- Carries the shaft and sensor board of an optical angle sensor on a motor's rear end; the disc runs 0.6 mm from the chip.
- Datum: mounting face, z to the rear.
- Motor: bore of 52 mm in front of the face, to be sealed against dust; four M4 screws on a 106 circle from 67.5°. The sensor must turn 3° each way.
- A bearing spring, 51.6 x 43.5, rests against this part at z = -13.1. Inside it a clip of 33 mm turns. Behind the clip turn the motor's shaft end, 25 mm, and an Oldham coupling of 26 mm, which reaches to z = 0.1.
- Two bearings 10 x 22 x 6, at z = 0.8 and 9.5; a 30 N spring, 1.2 high, sits behind the front one.
- Sensor board: two M2.5 screws at (±15, -17), two 2 mm pins at (-14, -26) and (8, -14.5), resting on washers at z = 15.5.
- Dust ring: 95.5 diameter at its foot, z = 8; four M3, through 3.4 mm holes in the ring, on an 80 circle at 45°.
- About 100 °C. 3,000 a year.

The chip's gap and the disc's run-out depend on the nose's end, the shoulder and both bearing seats being true to each other, so these are turned in one chucking from 6061-T6; a back-boring bar reaches the front seat through the shoulder's 19 mm hole. Spigot and mounting face are turned in a second chucking, set true to the rear seat; the coupling takes up the small error that is left. Slots and holes are milled afterwards.

A shoulder 1.5 mm thick stands between the bearings. The spring pushes the front bearing away from it and so draws the rear one onto it, which fixes the disc's height. Both seats are 22.02 mm, an easy fit.

The spigot is 51.95 mm and 13.1 long, so its end also backs the motor's bearing spring; a 40 mm recess clears the clip, and the coupling by 7 mm all round. An O-ring groove of 48.8 mm squeezes a 2 mm ring by 20 % in the 52 mm bore.

Four slots, 10.1 mm long, give the 3° each way. A 68 mm nose carries the board, and a nest 1.5 mm deep surrounds the dust ring's foot with 0.4 mm of play; the ring's screws centre it, to 0.2 mm.

The model, in build123d:

```python
"""Coder housing."""

import math
from build123d import *

SPIGOT_PLAY = 0.05
LEAD_IN = 0.5
TAP_DRILL = {2.5: 2.05, 3: 2.5, 4: 3.3, 5: 4.2, 6: 5, 8: 6.8, 16: 14.5}
CLEARANCE = {2.5: 2.7, 3: 3.4, 4: 4.5, 5: 5.5, 8: 9}
DRILL_POINT = 140
FRONT_L = 32
STACK_L = 40
REAR_AT = FRONT_L + STACK_L
REAR_BEARING = (25, 52, 15, 33.6)  # 6205
CODER_SEAT = 120
POST_START = 67.5
BRAKE_SEAT = 88
BRAKE_AT = REAR_AT + BRAKE_SEAT
REAR_FLOAT = 1.5  # the rear bearing's outer ring stands clear of the brake, so that the wave washer preloads the balls
REAR_BEARING_AT = BRAKE_AT + REAR_FLOAT
REAR_CLIP_AT = REAR_BEARING_AT + REAR_BEARING[2]
REAR_WAVE = (51.6, 43.5, 0.6, 2.4)  # outside, inside, sheet, working height; 3.9 high when free
CODER_AT = REAR_AT + CODER_SEAT
CODER_D = 116
CODER_PCD = 106
CODER_SCREW = 4
CODER_SETTING = 3  # degrees each way: slots let it be turned into line with the poles
CODER_SLOT_L = CLEARANCE[CODER_SCREW] + round(CODER_PCD * math.radians(CODER_SETTING), 1)
CODER_FLOOR, CODER_RIM, CODER_NOSE_D, CODER_NOSE_END = 8, 9.5, 68, 15.5
CODER_SPIGOT_L = CODER_AT - REAR_CLIP_AT - REAR_WAVE[3]
CODER_RECESS_D, CODER_SHOULDER_D, CODER_SHOULDER_T = 40, 19, 1.5  # the shoulder stands between the bearings
O_RING_AT = -6
O_GROOVE_D = 48.8
O_GROOVE_W = 2.7
CODER_BEARING, CODER_BEARING_PLAY = (10, 22, 6, 13.8), 0.02  # 6900: the front one floats; the rear one rests on the shoulder, and glue fills its play
CODER_WAVE = (21.6, 17.8, 0.3, 1.2)  # 1.7 high when free; it lies between the shoulder and the front bearing
CODER_SPACER_L = CODER_WAVE[3] + CODER_SHOULDER_T
CODER_BEARING_AT = (CODER_NOSE_END - 2 * CODER_BEARING[2] - CODER_SPACER_L, CODER_NOSE_END - CODER_BEARING[2])
DETECTOR_SCREWS = [(-15, -17), (15, -17)]
DETECTOR_SCREW = 2.5
DETECTOR_TAP = 7.5
DETECTOR_DRILLED = 9
DETECTOR_PINS = [(-14, -26), (8, -14.5)]
DETECTOR_PIN = 2
DETECTOR_PIN_DEPTH = 4
RING_D = 96
RING_PLAY = 0.3
RING_PCD = 80
RING_SCREW = 3


def tan(degrees):
    return math.tan(math.radians(degrees))


def polar(radius, degrees):
    return radius * math.cos(math.radians(degrees)), radius * math.sin(math.radians(degrees))


def circle_of(diameter, count, start=0):
    return [polar(diameter / 2, start + k * 360 / count) for k in range(count)]


RING_HOLES = circle_of(RING_PCD, 4, 45)


def turned(profile):
    """A solid of revolution about z, through corners (radius, z) or (radius, z, fillet)."""
    with BuildPart() as part:
        with BuildSketch(Plane.XZ) as sketch:
            with BuildLine():
                Polyline(*[p[:2] for p in profile], close=True)
            make_face()
            for p in profile:
                if len(p) > 2:
                    fillet(sketch.vertices().sort_by_distance((p[0], p[1], 0))[0], p[2])
        revolve(axis=Axis.Z)
    return part.part


def boss(diameter, start, end, draft):
    """A round boss or core pin, of that diameter at z = start, narrowing toward z = end."""
    return turned([(0, start), (diameter / 2, start), (diameter / 2 - abs(end - start) * tan(draft), end), (0, end)])


def point_length(diameter):
    return diameter / 2 / tan(DRILL_POINT / 2)


def blind_hole(diameter, depth, drill, drilled, sink=LEAD_IN):
    """A tapped or reamed hole from z = 0 toward +z, with its chamfer and the drilled hole beyond it."""
    return turned([(0, -2), (diameter / 2 + sink, -2), (diameter / 2 + sink, 0), (diameter / 2, sink), (diameter / 2, depth),
                   (drill / 2, depth), (drill / 2, drilled), (0, drilled + point_length(drill))])


def tapped(size, depth, drilled):
    return blind_hole(size, depth, TAP_DRILL[size], drilled, min(LEAD_IN, size / 10))


def through(diameter, start, end):
    return boss(diameter, start, end, 0)


def spots(points, z=0, flip=False):
    """Places for features that point to the rear, or to the front if flipped."""
    return [Pos(x, y, z) * Rot(180 * flip, 0, 0) for x, y in points]


def coder_housing_profile():
    spigot, seat, rim, c = (REAR_BEARING[1] - SPIGOT_PLAY) / 2, (CODER_BEARING[1] + CODER_BEARING_PLAY) / 2, CODER_D / 2, LEAD_IN
    nest, shoulder, (front, rear) = (RING_D + RING_PLAY) / 2, CODER_SHOULDER_D / 2, CODER_BEARING_AT
    return [(CODER_RECESS_D / 2, -CODER_SPIGOT_L), (spigot - c, -CODER_SPIGOT_L), (spigot, c - CODER_SPIGOT_L),
            (spigot, O_RING_AT - O_GROOVE_W / 2), (O_GROOVE_D / 2, O_RING_AT - O_GROOVE_W / 2), (O_GROOVE_D / 2, O_RING_AT + O_GROOVE_W / 2), (spigot, O_RING_AT + O_GROOVE_W / 2),
            (spigot, 0), (rim - c, 0), (rim, c), (rim, CODER_RIM), (nest, CODER_RIM), (nest, CODER_FLOOR), (CODER_NOSE_D / 2, CODER_FLOOR),
            (CODER_NOSE_D / 2, CODER_NOSE_END), (seat + c, CODER_NOSE_END), (seat, CODER_NOSE_END - c), (seat, rear), (shoulder, rear),
            (shoulder, rear - CODER_SHOULDER_T), (seat, rear - CODER_SHOULDER_T), (seat, front + c), (seat + c, front), (CODER_RECESS_D / 2, front)]


with BuildPart() as housing:
    add(turned(coder_housing_profile()))
    with BuildSketch():
        with PolarLocations(CODER_PCD / 2, 4, POST_START):
            SlotOverall(CODER_SLOT_L, CLEARANCE[CODER_SCREW], rotation=90)
    extrude(amount=CODER_RIM, mode=Mode.SUBTRACT)
    with Locations(*RING_HOLES):
        add(through(RING_SCREW, 0, CODER_RIM), mode=Mode.SUBTRACT)
    with Locations(*spots(DETECTOR_SCREWS, CODER_NOSE_END, flip=True)):
        add(tapped(DETECTOR_SCREW, DETECTOR_TAP, DETECTOR_DRILLED), mode=Mode.SUBTRACT)
    with Locations(*spots(DETECTOR_PINS, CODER_NOSE_END, flip=True)):
        add(blind_hole(DETECTOR_PIN, DETECTOR_PIN_DEPTH, DETECTOR_PIN - 0.1, DETECTOR_PIN_DEPTH + 1.5, 0.3), mode=Mode.SUBTRACT)

result = housing.part
```
